Fingers and dust must be kept out of two belt drives on the right side of a robot's forearm, and the belts must stay easy to reach. Take the wrist's tilt axis, where it meets the casting's flat seam, as the datum. The casting ends in a half circle of about 49 mm radius round it; toward the elbow its outline widens to 54 mm above and below the middle, and the forearm's side slopes in under the seam plane 236 mm behind the axis. M3 threads lie 210 and 106 mm behind the axis at ±46 mm, 28 mm behind at ±42, and one 42 mm in front on the middle line. On the axis itself a spinning shaft stands 16 mm out of the seam; the motors' shafts, 163 mm behind at ±23 mm, stand out 11.5. Yearly quantity: 1,500.

The shaft on the tilt axis sets the depth. It stands 16 mm above the seam, and the cover is 20 mm deep with 2.5 mm walls. The inside therefore lies at 17.5 mm and clears the shaft's end by 1.5 mm. The motor shafts have about 5.3 mm, as the crown falls 0.7 mm by its draft from the middle line to their far edges.

PC-ABS suits a light guard that gets knocked, and the shape can be moulded in a plain two-plate tool: it is a shallow shell, open only at the seam, with sides that lean for draft. The nose is round about the tilt axis like the casting below it. At the elbow end there is no upright wall; the crown slopes down to the seam and carries on the forearm's side.

Seven M3 screws hold the long rim down. Each head rests on a 3 mm floor in a scoop that runs out through the nearest edge, so a straight driver reaches it and the mould needs no slides.

The model, in build123d:

```python
"""Belt cover. It stands on its seam, at z = 0, with its outside up. The tilt axis is at x = 400, y = 0; the elbow lies toward x = 0, and +Y is the forearm's upper side."""

import math
from bisect import bisect
from collections import namedtuple
from functools import cache
from itertools import accumulate
from build123d import *

FOREARM = 400
DRAFT = 1.5  # degrees, on castings and covers
STOCK = 2  # on cast faces that are machined
COVER_WALL = 2.5
FOREARM_ROWS = [  # x, right, left, bottom, top; corners: left top, right top, right bottom, left bottom
    (92, -60, 60, -60, 60, 60, 60, 60, 60),
    (104, -60, 60, -60, 60, 60, 60, 60, 60),
    (135, -62, 66, -59, 59, 49, 48, 48, 49),
    (156, -68, 70, -58, 58, 40, 36, 36, 40),
    (180, -90, 72, -57, 57, 37, 30, 30, 37),
    (205, -96, 73, -56, 56, 37, 30, 30, 37),
    (285, -96, 73, -56, 56, 37, 30, 30, 37),
    (350, -96, 73, -51, 51, 37, 30, 30, 37),
    (385, -96, 73, -51, 51, 37, 30, 30, 37),
    (FOREARM, -96, 73, -51, 51, 37, 30, 30, 37),
]


def polar(r, degrees, about=(0, 0)):
    return (about[0] + r * math.cos(math.radians(degrees)), about[1] + r * math.sin(math.radians(degrees)))


def right(y, x=0, z=0):
    """The plane y to the robot's right, looking right; its own x and y are the link's X and Z."""
    return Plane((x, -y, z), (1, 0, 0), (0, -1, 0))


def above(z, x=0, y=0):
    return Plane((x, y, z), (1, 0, 0), (0, 0, 1))


def outline(circles, inset=0):
    """The face inside a band laid round the circles."""
    circles = [(Vector(x, y), r - inset) for x, y, r in circles]
    runs = []
    for (a, ra), (b, rb) in zip(circles, circles[1:] + circles[:1]):
        out = (b - a).normalized().rotate(Axis.Z, -math.degrees(math.acos((ra - rb) / (b - a).length)))
        runs.append((a + out * ra, b + out * rb))
    edges = []
    for (p, q), (s, _) in zip(runs, runs[1:] + runs[:1]):
        edges += [Edge.make_line(p, q), Edge.make_tangent_arc(q, q - p, s)]
    return Face(Wire(edges))


def lean(height, degrees=DRAFT):
    return abs(height) * math.tan(math.radians(degrees))


def drafted(plane, circles, height, inset=0, degrees=DRAFT, spans=1):
    """An outline that rises from the plane and narrows by its draft."""
    sections = [plane.offset(height * k / spans) * outline(circles, inset + lean(height * k / spans, degrees)) for k in range(spans + 1)]
    return Solid.make_loft([f.outer_wire() for f in sections], ruled=spans == 1)


def boss(plane, r, height, at=(0, 0), degrees=DRAFT):
    """A round boss that rises from the plane (or sinks, if height is negative) and narrows by its draft."""
    base = Plane(plane.from_local_coords(at), plane.x_dir, plane.z_dir * math.copysign(1, height))
    return Solid.make_cone(r, r - lean(height, degrees), abs(height), base) if degrees else Solid.make_cylinder(r, abs(height), base)


def even_rows(rows, step=9):
    """Rows at even steps, on curves that pass through the given ones and never overshoot them."""
    steps = [math.hypot(b[0] - a[0], max(abs(v - u) for u, v in zip(a[1:5], b[1:5]))) for a, b in zip(rows, rows[1:])]
    rates = [[(v - u) / h for u, v in zip(a, b)] for a, b, h in zip(rows, rows[1:], steps)]
    slopes = [rates[0], *([2 * p * q / (p + q) if p * q > 0 else 0 for p, q in zip(a, b)] for a, b in zip(rates, rates[1:])), rates[-1]]
    run, count, out = [0, *accumulate(steps)], round(sum(steps) / step), []
    for i in range(count + 1):
        k = min(bisect(run, run[-1] * i / count), len(steps)) - 1
        t, h = (run[-1] * i / count - run[k]) / steps[k], steps[k]
        out.append([(1 + 2 * t) * (1 - t) ** 2 * a + t * (1 - t) ** 2 * h * p + t * t * (3 - 2 * t) * b + t * t * (t - 1) * h * q
                    for a, b, p, q in zip(rows[k], rows[k + 1], slopes[k], slopes[k + 1])])
    return out


SPANS = 22  # of the spline round half a section


def half_section(station, start, end, height, r_start, r_end):
    """Evenly spaced points from one side of the parting over two round corners to the other; the flanks lean in by the draft."""
    way, up, fine = math.copysign(1, start - end), math.copysign(1, height), [(start, 0)]
    for side, sign, r, turns in ((start, way, r_start, range(2, 91, 2)), (end, -way, r_end, range(90, 1, -2))):
        r = min(r, abs(height))
        centre = (side - sign * (r + lean(abs(height) - r)), height - up * r)
        fine += [(centre[0] + sign * polar(r, t)[0], centre[1] + up * polar(r, t)[1]) for t in turns]
    fine.append((end, 0))
    run, points = [0, *accumulate(math.dist(a, b) for a, b in zip(fine, fine[1:]))], []
    for k in range(SPANS):
        i = bisect(run, run[-1] * k / SPANS) - 1
        t = (run[-1] * k / SPANS - run[i]) / (run[i + 1] - run[i])
        points.append(Vector(*(a + (b - a) * t for a, b in zip(fine[i], fine[i + 1])), station))
    return points


def lofted(plane, rows, wall=0, closed=False):
    """A smooth body along the plane's normal; with a wall, the room inside it. closed: its last end has a wall too."""
    net = [half_section(s, u1, u0, v1, a, b) + half_section(s, u0, u1, v0, c, d) for s, u0, u1, v0, v1, a, b, c, d in even_rows(rows)]
    wires, last = [], len(net) - 1
    for i, row in enumerate(net):
        points = []
        for k, p in enumerate(row):
            along = net[i + 1][k] - net[i - 1][k] if 0 < i < last else Vector(0, 0, 1)
            out = Vector(0, 0, 1) if closed and i == last else (row[(k + 1) % len(row)] - row[k - 1]).cross(along).normalized()
            points.append(p - (out if k % SPANS else Vector(out.X, 0, out.Z)) * wall)
        edges = []
        for half, up in ((points[:SPANS + 1], 1), (points[SPANS:] + points[:1], -1)):
            ways = [Vector(-up * lean(1), way * up, 0) * span.length for way, span in ((1, half[1] - half[0]), (-1, half[-1] - half[-2]))]
            edges.append(Edge.make_spline(half, ways, parameters=list(range(SPANS + 1)), scale=False))
        wires.append(plane * Wire(edges))
    return Solid.make_loft(wires)


@cache
def forearm_blank(wall=0):
    with BuildPart() as skin:
        add(lofted(Plane.YZ, FOREARM_ROWS, wall))
        crown = skin.faces().sort_by(Axis.X)[-1].edges().sort_by(Axis.Z)[-1]
        revolve(Face(Wire([crown, Edge.make_line(crown @ 1, crown @ 0)])), Axis((FOREARM, 0, 0), (0, 1, 0)), 180)  # nose round the tilt axis
    return skin.part


CLEAR = {3: 3.4, 4: 4.5, 5: 5.5, 8: 9}  # ISO 273 medium
HEAD = {3: 5.5, 4: 7, 5: 8.5, 8: 13}  # ISO 4762
BELT_SEAM = 76
BELT_FACE = right(BELT_SEAM)
BELT_SCREWS = [(x, side * z, side * 90) for x, z in ((190, 46), (294, 46), (372, 42)) for side in (1, -1)] + [(FOREARM + 42, 0, 0)]
COVER_SEAT = 3
Cover = namedtuple("Cover", "skin room screws m notches boss spans seat play flare blend", defaults=((), 2, 1, COVER_SEAT, 0.6, 1.5, 0))


def recesses(cover, wall=0):
    """The scoops in which the screws sit or, with a wall, the bosses round them."""
    floor, top, r = -STOCK - 1 if wall else cover.seat, cover.skin.bounding_box().max.Z + 1, HEAD[cover.m] / 2 + cover.play
    plans = [[(x, y, r), (*polar(16, way, (x, y)), r + cover.flare)] for x, y, way in cover.screws]
    return [drafted(above(top), plan, floor - top, -wall - lean(top - cover.seat, 1), 1, cover.spans) for plan in plans]


def screw_pins(cover):
    return [boss(above(-1), CLEAR[cover.m] / 2, cover.seat + 2, s[:2], 0) for s in cover.screws]


def cover_inside(cover):
    with BuildPart() as room:
        add(cover.room)
        if cover.blend:
            split(bisect_by=above(-1), keep=Keep.TOP)
        add(recesses(cover, cover.boss), mode=Mode.SUBTRACT)
        if cover.blend:
            fillet([e for e in room.edges(Select.NEW) if (e @ 0.5).Z > 0], cover.blend)
    return room.part


def seen_on(face, *shapes):
    return [face.to_local_coords(s) for s in shapes]


def belt_cover():
    return Cover(*seen_on(BELT_FACE, forearm_blank(), forearm_blank(COVER_WALL)), BELT_SCREWS, 3)


cover = belt_cover()

inside = cover_inside(cover)
with BuildPart() as shell:
    add(cover.skin)
    split(bisect_by=Plane.XY, keep=Keep.TOP)
    add(inside, mode=Mode.SUBTRACT)
    add(recesses(cover), mode=Mode.SUBTRACT)
    add([*cover.notches, *screw_pins(cover)], mode=Mode.SUBTRACT)

result = shell.part
```
